This pinion links the two gear stages of a drum motor: the first stage's carrier turns it, and it drives the second stage's planets. Distances are from its end nearest the drum's end.

- Planets: acetal, module 1.25, 15 teeth, 25° pressure angle, no profile shift, centres 20.625 mm from the axis. Two rows occupy 0 to 17 mm.
- A fixed wall with a 30.5 mm eye surrounds it from 17.75 to 22.75 mm.
- The plastic carrier can grip it from 20.5 to 23.5 mm, and its socket can be moulded to any outline.
- Inside is a bronze bush, 12 mm outside and 20 mm long, which must be held tight. It stands 0.5 mm out of the near end.
- Speed is 467 rpm; torque 1.74 N·m, or 3.9 N·m in a jam, both ways.
- Backlash of about 0.2 mm is to come off its teeth.
- It runs in oil; 10,000 a year.

Twice 20.625 mm over module 1.25 is 33 teeth, and the planets have 15, so this pinion has 18. In a jam its teeth carry 3.9 / 0.01125 = 347 N, shared by three pairs of planets. Steel C45 takes that without hardening against acetal.

The teeth run the whole 23.5 mm length. One hobbing pass then serves both jobs: the first 17 mm drive the planets, and the last 3 mm fit a toothed socket in the carrier. No key, spline or shoulder is needed, and the hob has free run-out at both ends.

The tips are 25 mm across, so they pass the fixed eye with 2.75 mm all round. Thinning the teeth by 0.16 module gives the 0.2 mm of backlash.

A plain 11.98 mm bore presses on the 12 mm bush and leaves 3.7 mm of steel under the roots.

The part in CadQuery (millimetres):

```python
"""Second sun."""

from math import acos, cos, pi, radians, sin, tan
import cadquery as cq

WIDTH = 412
HOUSING_L = 26
SEAT_L = 24
COLLAR = 2
SHIM = 0.5
SUN_2 = (1.25, 18, 0, 0.16)
FACE, PRESSURE_ANGLE = 8, 25  # each of the second stage's pins carries two planets
THRUST, FLOAT = 0.5, 0.25  # collars and bush stand proud of the teeth, and clear of what they run against
PLANET_2_L = FACE + 2 * THRUST
CARRIER_BOSS = 7.5
BUSH = (8, 12, 20)
BOX_L = 24
BOX_SPIGOT = 2.5
POST_H = 2 * (PLANET_2_L + FLOAT)
FACE_Y = WIDTH / 2
GEAR_SHAFT_Y = -FACE_Y + HOUSING_L + SHIM
PLATE_Y = GEAR_SHAFT_Y + COLLAR + SEAT_L
BOX_Y = PLATE_Y + POST_H
PLANET_1_Y = BOX_Y + BOX_L - BOX_SPIGOT - FLOAT - FACE
SUN_Y, CARRIER_Y = PLATE_Y + FLOAT + THRUST, PLANET_1_Y - CARRIER_BOSS
SUN_L = CARRIER_Y - SUN_Y


def teeth(wheel, inner=False):
    """Involute outline with a tooth on +x; for an inner wheel, the outline of its hole."""
    module, count, shift, thin = wheel
    alpha, pitch = radians(PRESSURE_ANGLE), module * (count / 2 + shift)
    base = module * count / 2 * cos(alpha)
    low, high = pitch - module * (0.7 if inner else 1), pitch + module
    root, tip = (low, high + module / 4) if inner else (low - module / 4, high)

    def polar(r, turn, angle=0):
        angle += 2 * pi * turn / count
        return r * cos(angle), r * sin(angle)

    def flank(r, side, turn):
        roll = acos(base / max(r, base))
        half = (pi / 2 + 2 * shift * tan(alpha) + (thin if inner else -thin)) / count + tan(alpha) - alpha - tan(roll) + roll
        return polar(r, turn, side * half)

    radii = [low + (high - low) * i / 6 for i in range(7)]
    outline = cq.Workplane("XY").moveTo(*flank(low, -1, 0))
    for k in range(count):
        outline = (
            outline.spline([flank(r, -1, k) for r in radii[1:]], includeCurrent=True)
            .threePointArc(polar(tip, k), flank(high, 1, k))
            .spline([flank(r, 1, k) for r in radii[-2::-1]], includeCurrent=True)
            .threePointArc(polar(root, k + 0.5), flank(low, -1, k + 1))
        )
    return outline.close()


bore = cq.Workplane("XY").circle(BUSH[1] / 2 - 0.01).extrude(SUN_L)
sun = teeth(SUN_2).extrude(SUN_L).cut(bore)

result = sun
```
